This part closes the poles of a 160 A switch block and carries its snap mechanism in front of them. Datum: mounting plate (z) and block centre.
- Base rim at z 54, screws at (±35, 0) and (0, ±44)
- Three rotor journals, 21 mm, at x ±17.5 and 52.5; the bay at x -52.5 stays empty
- Toggle frame at z 65, M3 at (±35, ±31)
- Buffers on six guides at x 0 and ±35, y ±18; rods run on four of them
- Carrier plate at z 104.6, screws at (0, ±30); 680 N along x over four such screws, 170 N each
- Front cover from z 81; M3 threads at z 100, (65.2, ±43) and (-52.2, ±43)
- M8 terminal screws at y ±56.5: 13 mm heads, 6 mm hex key
- Side fillers 51 mm high hook in at z 68 to 81
- M4 panel screws at (±35, ±50)
- Serves both blocks, one turned half round
- Arc chutes in the base, tops at z 35.5, are held down by this part
- Phase barriers slide into 5 mm keyhole grooves at x 0 and ±35, y ±60.3; terminal shield screws at (-4.5, 54.3) and (4.5, -54.3)
- Arcs behind it; 8 kV insulation
- 20,000 a year

Live poles and a steel mechanism sit back to back here, so a floor of 3.5 mm parts them. It is injection moulded in flame-retardant, glass-filled polyamide. The three rotors turn in 21.2 mm holes through it; the fourth hole, over the empty bay, takes a rotor when the housing is turned.

The mechanism's supports grow from this floor. Six 6 mm pegs hold the buffers and dowel the toggle frame, and four of them guide the rods. The carrier's posts stand 47 mm high. Alone, a post would see 170 x 47 / 76 = 105 N/mm² at its root; a rib 28 mm long, laid along x, brings that down to about 23.

Toward the base, skirts 1.2 mm thick and short ribs lap the walls, so the joint is no straight path for gas or creepage. Tongues close the contacts' ways through the end walls but leave a vent.

The openings over the terminals narrow to 9.3 mm: the key passes, the screw head does not. All supports except the cover's bosses repeat after a half turn, so one mould serves both blocks.

CAD program (FreeCAD, mm):

```python
"""Intermediate housing."""

import math
import FreeCAD as App
import Part
from FreeCAD import Vector

DRAFT = 0.5
WALL = 2.5
PLAY = 0.2
PITCH, BLOCK_X = 35, 77.5
BAYS = [(k - 1.5) * PITCH for k in range(4)]
PARTITIONS = [-PITCH, 0, PITCH]
BLOCK_W, SIDE_H, END_W, BLOCK_H, BODY_H = 140, 95, 137.4, 131, 99
SEAM = 54
TERMINAL_FACE = 68
RIM = 81
DECK = 57.5
CHAMBER_W = 29.6
CHAMBER_Y = 42
SKIRT_T = 1.2
BAY_W = 26.8
BAY_Y = 46
TERMINAL_Y = 56.5
BARRIER_Y, BARRIER_D, BARRIER_SLIT = 60.3, 5, 2.6
MOUNT_Y, MOUNT_D, GROOVE_R = 50, 5.5, 4.8  # M4 panel screws at 70 x 100
MOUNTS = [(x, y) for x in (-PITCH, PITCH) for y in (-MOUNT_Y, MOUNT_Y)]
KEYWAY_W, KEYWAY_Z, LIP_Z, MARK_X = 10.5, 58.5, SEAM - WALL, 7
SKIRT_H, SKIRT_Z, BLANK_H = 83, 32, 51.4
CASE_SCREWS = [(-PITCH, 0), (PITCH, 0), (0, -44), (0, 44)]
CASE_SEAT = DECK - 1
PAD_Z = 17
PAD_T = 4
NECK = (-1, 12.2)
JOURNAL_D = 21
BAR_R = 32.5
CHUTE_H = 33
CHUTE_Z = PAD_Z + PAD_T / 2
VENT = (-9.8, -4)
SHEET = 2
FLANGE_T = 2.5
OUTPUT_T = 5
ROD_Y = 18
ROD_Z = DECK + 0.1
RING_T = 5
RING_Z = ROD_Z + SHEET + PLAY
PEG_D = 6
PEGS = [(x, y) for x in PARTITIONS for y in (-ROD_Y, ROD_Y)]
FLANGE_Z = RING_Z + RING_T + PLAY
PILLAR_H = 24
TOP_FLANGE_Z = FLANGE_Z + FLANGE_T + PILLAR_H
OUTPUT_Z = TOP_FLANGE_Z + FLANGE_T + 0.3
FLANGE_SCREWS = [(x, y) for x in (-PITCH, PITCH) for y in (-31, 31)]
LINK_T = 4
CARRIER_SCREW_Y = 30
CARRIER_Z = OUTPUT_Z + OUTPUT_T + 1.1 + LINK_T + PLAY
COVER_SCREWS = [(x, y) for x in (12.3, 129.7) for y in (-43, 43)]
COVER_POST = 100
PILOT_D = 2.5
INSERT_D = 4


def narrowing(z0, z1, true_at=None):
    """How far the draft from z0 to z1 brings the walls in, at the lower and at the upper end."""
    slope = math.copysign(math.tan(math.radians(DRAFT)), z1 - z0)
    start = z0 if true_at is None else true_at
    return [slope * (z - start) for z in sorted((z0, z1))]


def patch(x0, x1, y0, y1, z0, z1, true_at=None):
    """A block by its sides, narrowing from z0 to z1; it has its given sizes at z0, or at true_at."""
    x0, x1 = sorted((x0, x1))
    y0, y1 = sorted((y0, y1))
    low, high = sorted((z0, z1))
    a, b = narrowing(z0, z1, true_at)
    # a wedge rises along y, so it is then stood up
    wedge = Part.makeWedge(x0 + a, low, -y1 + a, -y1 + b, x0 + b,
                           x1 - a, high, -y0 - a, -y0 - b, x1 - b)
    wedge.rotate(Vector(0, 0, 0), Vector(1, 0, 0), 90)
    return wedge


def circles(places, d, z0, z1, true_at=None, draft=DRAFT):
    """Round pins, narrowing from z0 to z1; they have their given diameter at z0, or at true_at."""
    low, high = sorted((z0, z1))
    a, b = narrowing(z0, z1, true_at)
    pins = []
    for x, y in places:
        if draft:
            pin = Part.makeCone(d / 2 - a, d / 2 - b, high - low, Vector(x, y, low))
        else:
            pin = Part.makeCylinder(d / 2, high - low, Vector(x, y, low))
        # the seam faces the near end of the housing, where open grooves have no wall
        pin.rotate(Vector(x, y, 0), Vector(0, 0, 1), 90 if y >= 0 else -90)
        pins.append(pin)
    return pins


def both_ends(xs, shapes):
    """Copies at places along x, each also turned half round: the top and the bottom end of a bay."""
    return [shape.rotated(Vector(0, 0, 0), Vector(0, 0, 1), turn).translated(Vector(x, 0, 0))
            for x in xs for turn in (0, 180) for shape in shapes]


def barrier_grooves(xs):
    """Keyhole grooves for the phase barriers."""
    z = (TERMINAL_FACE, SEAM, SEAM)
    slit = patch(-BARRIER_SLIT / 2, BARRIER_SLIT / 2, BARRIER_Y, BLOCK_H / 2 + 2, *z)
    return both_ends(xs, circles([(0, BARRIER_Y)], BARRIER_D, *z) + [slit])


def keyways(width, z0, z1):
    """U-shaped openings for the hex key, over each terminal."""
    low, high = sorted((z0, z1))
    r_low, r_high = [width / 2 - inset for inset in narrowing(z0, z1)]
    y = -TERMINAL_Y
    end = Part.makeCone(r_low, r_high, high - low, Vector(0, y, low), Vector(0, 0, 1), 180)
    section = Part.makePolygon([Vector(-r_low, y, low), Vector(r_low, y, low),
                                Vector(r_high, y, high), Vector(-r_high, y, high),
                                Vector(-r_low, y, low)])
    slot = Part.Face(section).extrude(Vector(0, -20, 0))
    return both_ends(BAYS, [end.fuse(slot).removeSplitter()])


def blank_section(x, grow, z0, z1, true_at):
    """The plate and tongues that sit in a side opening of the housing, about the block's side face at x."""
    return [
        patch(x - 3 - grow, x + 10 * grow,
              -BLANK_H / 2 + PLAY - grow, BLANK_H / 2 - PLAY + grow, z0, z1, true_at),
        patch(x - 3 - grow, x - 1.7 + grow,
              -BLANK_H / 2 - 1.5 - grow, BLANK_H / 2 + 1.5 + grow, z0, z1, true_at),
    ]


side, cover_bosses = BLOCK_W / 2, [(BLOCK_X - x, y) for x, y in COVER_SCREWS]
posts, pilots = [(0, -CARRIER_SCREW_Y), (0, CARRIER_SCREW_Y)], [(-4.5, 54.3), (4.5, -54.3)]

body = []
for z0, z1, high in ((SEAM, TERMINAL_FACE, BLOCK_H), (TERMINAL_FACE, RIM, BODY_H + 0.4)):
    body.append(patch(-side, side, -SIDE_H / 2, SIDE_H / 2, z0, z1, SEAM))
    body.append(patch(-END_W / 2, END_W / 2, -high / 2, high / 2, z0, z1, SEAM))
housing = body[0].multiFuse(body[1:]).removeSplitter()

# trough for the mechanism
trough_x, trough_y = side - WALL, (BODY_H - 2 * WALL + 0.4) / 2
trough = patch(-trough_x, trough_x, -trough_y, trough_y, RIM, DECK)
pads = [patch(side - 4.6, side, y - 2.3, y + 2.3, DECK, RIM, RIM) for y in (-28, 28)]
trough = trough.cut(circles(MOUNTS, 2 * GROOVE_R + 4, DECK, RIM, RIM) + both_ends([0], pads))
housing = housing.cut(trough)

# for the cover screws' inserts
housing = housing.fuse(circles(cover_bosses, 7.2, DECK, COVER_POST, COVER_POST))
housing = housing.fuse([patch(x - 1, x + 1, y, math.copysign(BODY_H / 2 - 1, y), DECK, RIM)
                        for x, y in cover_bosses])
housing = housing.fuse(circles(FLANGE_SCREWS, 2 * INSERT_D, DECK, FLANGE_Z))
# for the carrier
housing = housing.fuse(circles(posts, 8.5, DECK, CARRIER_Z, CARRIER_Z))
# ribs against the carrier's thrust along x
housing = housing.fuse([patch(x - 14, x + 14, y - 0.8, y + 0.8, DECK, CARRIER_Z - 1, CARRIER_Z)
                        for x, y in posts])
# pegs guide the rods, carry the buffers and dowel the flange
peg_top = FLANGE_Z + FLANGE_T - PLAY
pegs = circles(PEGS, PEG_D, DECK, peg_top)
bores = circles(PEGS, PILOT_D, peg_top, DECK, DECK)
housing = housing.fuse([peg.cut(bore) for peg, bore in zip(pegs, bores)])
# side skirts lap the base's wall
housing = housing.fuse(both_ends([0], [
    patch(side - SKIRT_T, side, -SKIRT_H / 2 + PLAY, SKIRT_H / 2 - PLAY, SEAM, SKIRT_Z + PLAY)]))
# ribs lap the partitions
housing = housing.fuse(both_ends(BAYS, [
    patch(s * (CHAMBER_W / 2 - PLAY - 1.5), s * (CHAMBER_W / 2 - PLAY), 5, CHAMBER_Y - PLAY, SEAM, SEAM - 3)
    for s in (-1, 1)]))
# tongues close the end walls but for a vent
housing = housing.fuse(both_ends(BAYS, [
    patch(VENT[1], NECK[1], CHAMBER_Y + 0.4, BAY_Y - 0.4, SEAM, PAD_Z + PAD_T + 1.5)]))
# ribs keep the arc chutes down
housing = housing.fuse(both_ends(BAYS, [
    patch(-3.5, -1.3, BAR_R, CHAMBER_Y + 1, SEAM, CHUTE_Z + CHUTE_H / 2)]))
# lips and cheeks reach into the terminal bays
housing = housing.fuse(both_ends(BAYS, [
    patch(-BAY_W / 2 + PLAY, BAY_W / 2 - PLAY, TERMINAL_Y - 1, BLOCK_H / 2, SEAM, LIP_Z)]))
for depth, thick in ((6, 2.8), (10, 1.6)):
    housing = housing.fuse(both_ends(BAYS, [
        patch(s * (BAY_W / 2 - thick), s * (BAY_W / 2 - PLAY), TERMINAL_Y - 1, BLOCK_H / 2,
              LIP_Z, SEAM - depth, SEAM)
        for s in (-1, 1)]))
housing = housing.removeSplitter()

# seams beside the keyways
housing = housing.cut(both_ends(BAYS, [
    patch(x - 0.3, x + 0.3, BLOCK_H / 2 - 0.4, BLOCK_H / 2 + 1, LIP_Z, KEYWAY_Z)
    for x in (-MARK_X, MARK_X)]))
# coring
core_top = TERMINAL_FACE - WALL
cores = both_ends(BAYS, [
    patch(s * 7.2, s * 10.4, MOUNT_Y - 0.5, BLOCK_H / 2 - 2, LIP_Z, core_top) for s in (-1, 1)])
cores += both_ends([0], [patch(-4, 4, MOUNT_Y - 0.5, BARRIER_Y - 4.5, LIP_Z, core_top)])
pilot_bosses = circles(pilots, 5.6, core_top, LIP_Z, LIP_Z)
housing = housing.cut([core.cut(pilot_bosses) for core in cores])

housing = housing.cut(keyways(KEYWAY_W, TERMINAL_FACE, KEYWAY_Z))
housing = housing.cut(keyways(KEYWAY_W - 1.2, KEYWAY_Z, LIP_Z))
housing = housing.cut(barrier_grooves(PARTITIONS))
housing = housing.cut(circles([(x, y) for x in (-side, side) for y in (-BARRIER_Y, BARRIER_Y)],
                              BARRIER_D, TERMINAL_FACE, SEAM, SEAM))
housing = housing.cut(circles(MOUNTS, 2 * GROOVE_R, RIM, DECK + 1))
housing = housing.cut(circles(MOUNTS, MOUNT_D, DECK + 1, SEAM, SEAM)
                      + circles([(x, 0) for x in BAYS], JOURNAL_D + PLAY, DECK + 1, SEAM, SEAM)
                      + circles(CASE_SCREWS, 3.3, DECK + 1, SEAM, SEAM))
housing = housing.cut(circles(CASE_SCREWS, 6, DECK, CASE_SEAT, draft=0))
# pilot holes for a terminal shield
housing = housing.cut(circles(pilots, 2.6, TERMINAL_FACE, TERMINAL_FACE - 8))
# label fields
housing = housing.cut([Part.makeBox(8.6, 5.2, 0.2, Vector(x - 4.3, -62.2 - 2.6, TERMINAL_FACE - 0.2))
                       for x in (-PITCH - 7.3, -PITCH + 7.3)])
# side openings
housing = housing.cut(both_ends([0], blank_section(side, PLAY, RIM, TERMINAL_FACE, TERMINAL_FACE)))
housing = housing.cut(circles(FLANGE_SCREWS, INSERT_D, FLANGE_Z, SEAM + 2, draft=0))
housing = housing.cut(circles(posts, 3.5, CARRIER_Z, CARRIER_Z - 15))
housing = housing.cut(circles(posts, 4.4, SEAM, CARRIER_Z - 17))
housing = housing.cut(circles(cover_bosses, INSERT_D, COVER_POST, COVER_POST - 9, draft=0))
housing = housing.cut(circles(cover_bosses, INSERT_D, COVER_POST - 9, DECK - 0.5))

result = housing.removeSplitter()
Part.show(result)
```
